A drone's arm folds 90° upward at its hub. This piece joins them. Datum: centre of the hub block's 56 x 56 mm stop face, x out along the arm, z up.

1. Turn on a 6 mm pin at x -7, z 21, between cheeks 36 mm apart, in two bushes of 8 mm outside diameter with 1 mm flanges.
2. Rest on the stop face in flight, and on the block's top, z 28, when folded; the edge between them is rounded 7.5 mm.
3. Engage a latch at both ends: pivot x -48, z -16; tooth x -10 to -4, top z -14.5, back sloping 30° below z -16.65.
4. Hold a vertical M6 lock screw at x 2.5; its nut, with a 14 mm hub, clamps the latch from below.
5. Grip a 40 mm carbon tube from x 12 outward and fix its angle.
6. Pass two 6 mm leads, one of 3 mm and an 8 mm hose.
7. Bear 155 N upward at x 893; folded, 100 N either way there.
8. 1,200 are needed a year.

Thrust tries to fold the arm with 155 x 0.9 = 140 N·m about the pin. The latch, 37 mm lower, answers with 3.8 kN, so the piece is milled from 7075-T6, with its catching faces in one solid.

A tongue below the pin carries a claw with the latch's 30° slope, which draws the joint tight. Two 6 mm tails swing into the tongue's place when the arm is up. Each has a claw against falling back and a spur against being pushed past upright.

The 56 mm square flange, 6 mm thick, seats on the block both ways. A 28 x 21 mm opening between knuckle and tongue passes leads and hose.

The sleeve is 48 mm outside and holds 50 mm of tube; beside the flange it sees about 25 MPa. One M4 screw closes its slit. Two rivet holes at the sides, where vertical bending is nil, fix the tube's angle.

CAD program (CadQuery, mm):

```python
"""Arm socket. The flange lies on the hub block, at both ends of the fold. The knuckle takes the fold pin; tongue and tails take the latch. Two rivets clock the tube."""

import math
import cadquery as cq

CLEAR = {3: 3.4, 4: 4.5, 5: 5.5, 6: 6.6}
LEAD = 0.4  # lead-in of the tube's bore


def polar(r, angle):
    return r * math.cos(math.radians(angle)), r * math.sin(math.radians(angle))


def turned(points, angle):
    c, s = polar(1, angle)
    return [(x * c - y * s, x * s + y * c) for x, y in points]


HUB_HALF = 28
BLOCK_HALF = 28
HINGE, FOLD = (-7, 21), 90
KNUCKLE_HALF, LUG_R, TAIL_T = 16.9, 6.5, 6
BUSH_D = 8
NOSE_R = 7
TOOTH_BACK, TOOTH_FRONT, TOOTH_TOP, WEDGE_Z, WEDGE = -10, -4, -14.5, -17, 30
CLAW_LOW, CLAW_PLAY, PARK_PLAY, TONGUE_TOP, TONGUE_END, TAIL_LOW = -18.5, 0.2, 0.6, -7, -19, 10.5
NOTCH_Z, RAMP, NOSE_SLOT = TOOTH_TOP + 0.5, 6.5, 2 * NOSE_R + 3
SPUR_LOW, TAIL_END = -16.5, HINGE[0] + CLAW_LOW - HINGE[1]
LOCK_X = 2.5
LOCK_M = 6
FLANGE_T, FLANGE_LOW = 6, -HUB_HALF
SLEEVE_D, LIP_D, SLEEVE_END, SOCKET_FLOOR = 48, 51, 62, 12
SOCKET_PASSAGE = (14, TONGUE_TOP, 14)
RIVET_HOLE = 4.1
SOCKET_RIVET = 28
EAR_L, EAR_HALF, EAR_LOW, EAR_SCREW, SLIT, SLIT_L = 10, 8, -31, (57, -26), 1.2, 30
SLIT_SAW, SLIT_CENTRE = 63, (44, -46)  # the slit runs out along the saw
TUBE_SEAT = 40.1


def side(y):
    """Sketch in x and z; it extrudes towards -y."""
    return cq.Workplane("XZ", origin=(0, y, 0))


def across(x):
    """Sketch in y and z; it extrudes towards +x."""
    return cq.Workplane("YZ", origin=(x, 0, 0))


def rect(plane, x0, x1, y0, y1):
    return plane.center((x0 + x1) / 2, (y0 + y1) / 2).rect(x1 - x0, y1 - y0)


def wedge_x(z):
    """The slope on which the latch's tooth draws the tongue in."""
    return TOOTH_BACK - CLAW_PLAY + (z - WEDGE_Z) * math.tan(math.radians(WEDGE))


def lugged():
    """A round band with a clamp lug blended into it."""
    x, top = SLEEVE_END - EAR_L, -10
    band = across(x).circle(LIP_D / 2).extrude(EAR_L)
    lug = rect(across(x), -EAR_HALF, EAR_HALF, EAR_LOW, top).extrude(EAR_L)
    corners = cq.selectors.BoxSelector((x, -EAR_HALF - 1, EAR_LOW + 1), (SLEEVE_END, EAR_HALF + 1, top))
    return band.union(lug).edges("|X").edges(corners).fillet(3.5)


def tongue():
    """Its ramp pushes the latch aside, and its claw stands behind the tooth."""
    claw, front = TOOTH_BACK - CLAW_PLAY, TOOTH_FRONT + PARK_PLAY
    points = [(0, TONGUE_TOP), (TONGUE_END, TONGUE_TOP), (TONGUE_END, CLAW_LOW + RAMP), (TONGUE_END + RAMP, CLAW_LOW), (wedge_x(CLAW_LOW), CLAW_LOW),
              (claw, WEDGE_Z), (claw, NOTCH_Z), (front, NOTCH_Z), (front, CLAW_LOW), (0, CLAW_LOW)]
    return side(0).polyline(points).close().extrude(KNUCKLE_HALF, both=True)


def tail(y):
    """Laid out as it stands in the folded arm. Its claw, before the tooth, keeps the arm from falling back; its spur, behind the tooth, takes a push past upright"""
    (x, z), claw, spur = HINGE, TOOTH_FRONT + PARK_PLAY, TOOTH_BACK - CLAW_PLAY
    nose = x + z - TAIL_LOW
    folded = [(x - LUG_R, HUB_HALF), (x - LUG_R, SPUR_LOW), (spur, SPUR_LOW), (spur, NOTCH_Z),
              (claw, NOTCH_Z), (claw, CLAW_LOW), (claw + 1, CLAW_LOW), (nose, CLAW_LOW + RAMP), (nose, HUB_HALF)]
    points = [(x + u, z + w) for u, w in turned([(u - x, w - z) for u, w in folded], -FOLD)]
    return side(y).polyline(points).close().extrude(TAIL_T / 2, both=True)


# flange, sleeve and clamp lug
body = rect(across(0), -BLOCK_HALF, BLOCK_HALF, FLANGE_LOW, HUB_HALF).extrude(FLANGE_T).edges("|X").fillet(3)
body = body.union(across(FLANGE_T).circle(SLEEVE_D / 2).extrude(SLEEVE_END - FLANGE_T))
body = body.union(lugged())

# knuckle, tongue and tails
body = body.union(rect(side(0), HINGE[0] - LUG_R, 0, TAIL_LOW, HINGE[1] + LUG_R).extrude(KNUCKLE_HALF, both=True))
body = body.union(tongue())
for y in (KNUCKLE_HALF - TAIL_T / 2, TAIL_T / 2 - KNUCKLE_HALF):
    body = body.union(tail(y))
body = body.cut(side(0).center(*HINGE).circle(BUSH_D / 2).extrude(KNUCKLE_HALF, both=True))

# room for the latch's nose, and its screw
body = body.cut(
    cq.Workplane("XY", origin=(LOCK_X - NOSE_SLOT / 2, 0, CLAW_LOW))
    .slot2D(2 * NOSE_SLOT, NOSE_SLOT)
    .extrude(FLANGE_LOW - CLAW_LOW)
)
body = body.cut(cq.Workplane("XY", origin=(LOCK_X, 0, CLAW_LOW)).circle(LOCK_M / 2).extrude(TONGUE_TOP - CLAW_LOW))

# seat of the tube, with its lead-in and rivet holes through both sides
body = body.cut(across(SOCKET_FLOOR).circle(TUBE_SEAT / 2).extrude(SLEEVE_END - SOCKET_FLOOR))
lead_in = cq.Solid.makeCone(TUBE_SEAT / 2 + LEAD, TUBE_SEAT / 2, LEAD, cq.Vector(SLEEVE_END, 0, 0), cq.Vector(-1, 0, 0))
body = body.cut(cq.Workplane(obj=lead_in))
body = body.cut(side(0).center(SOCKET_RIVET, 0).circle(RIVET_HOLE / 2).extrude(SLEEVE_D / 2, both=True))

# passage from the socket out between the tails
w, low, high = SOCKET_PASSAGE
body = body.cut(rect(across(SOCKET_FLOOR), -w, w, low, high).extrude(TAIL_END - SOCKET_FLOOR).edges("|X").fillet(9))

# slit and clamp screw
body = body.cut(
    side(0)
    .center(SLIT_CENTRE[0] + SLIT_L / 2, SLIT_CENTRE[1])
    .slot2D(SLIT_SAW + SLIT_L, SLIT_SAW)
    .extrude(SLIT / 2, both=True)
)
body = body.cut(side(-EAR_HALF).center(*EAR_SCREW).circle(7.5 / 2).extrude(SLEEVE_D / 2))
body = body.cut(side(-EAR_HALF).center(*EAR_SCREW).circle(CLEAR[4] / 2).extrude(-EAR_HALF))
body = body.cut(side(0).center(*EAR_SCREW).circle(4 / 2).extrude(-2 * EAR_HALF))

result = body
```
